At the end of each stroke, a diaphragm plate must push a pump's pilot spool across, through a wall. Distances are from the pump's middle, along the plunger's axis. The spool's end face moves between 18.4 and 28 mm, in a sleeve of 10 mm bore that ends at 25 mm on one side of the pump and 26 mm on the other. The wall of the spool's cavity starts at 30 mm, with a 4.4 mm hole, a 4 x 2 mm O-ring in a 7.3 mm room, and a guide of 4.25 mm bore ending at 41 mm. The plate's flat back stops at 66.4 mm. The spool must then have 1.8 mm of travel left, because the plate can carry 10.5 kN. The plunger must not fall out toward the plate, and it is fitted from the cavity, which is 60 mm long, before the sleeve and spool go in. Air at 7 bar acts on its outer end; the air is moist. Two per pump, 8,000 a year.

The length comes first. When the plate stops at 66.4 mm, the spool's end should be at 18.4 + 1.8 = 20.2 mm, so the plunger is 46.2 mm long. That fits into the 60 mm cavity for assembly.

The shank is 4 mm, to suit the O-ring and guide. The O-ring has 1.65 mm of room for its 2 mm cord, a squeeze of 17 %. A head 7 mm across can't pass the 4.4 mm hole, so it keeps the plunger in, and it has 1.5 mm to spare all round where it follows the spool into the 10 mm bore. It is 2 mm thick, which just fills the space between spool and wall when the spool is fully out. Air pressure presses the plunger onto the spool with only 9 N, and no fastening is needed.

At 8,000 a year a headed pin wastes less steel than one turned from 7 mm bar. I use stainless 304 wire against the moisture, chamfer the tip for the O-ring and tumble off the burrs.

CAD program (OpenSCAD, mm):

```openscad
// Plunger, along +z toward the plate. z = 0 is the head's face against the spool, not the pump's middle.

$fn = 96;

air_face = 96.4;
stroke = 46;
plate_t = 7;
rod_end = air_face - plate_t;
spool_end = 23.2;
head_d = 7;
head_t = 2;
plunger_d = 4;
pilot_travel = 9.6;
overrun = 1.8;  // the pilot has switched, and has this much travel left, when the plate stops
plunger_l = rod_end - stroke / 2 - spool_end + pilot_travel / 2 - overrun;

plunger_profile = [
    [0, 0],
    [head_d / 2 - 0.3, 0],
    [head_d / 2, 0.3],
    [head_d / 2, head_t],
    [plunger_d / 2, head_t],
    [plunger_d / 2, plunger_l - 0.5],
    [plunger_d / 2 - 0.3, plunger_l],
    [0, plunger_l],
];

module plunger() {
    rotate_extrude()
        polygon(plunger_profile);
}

plunger();
```
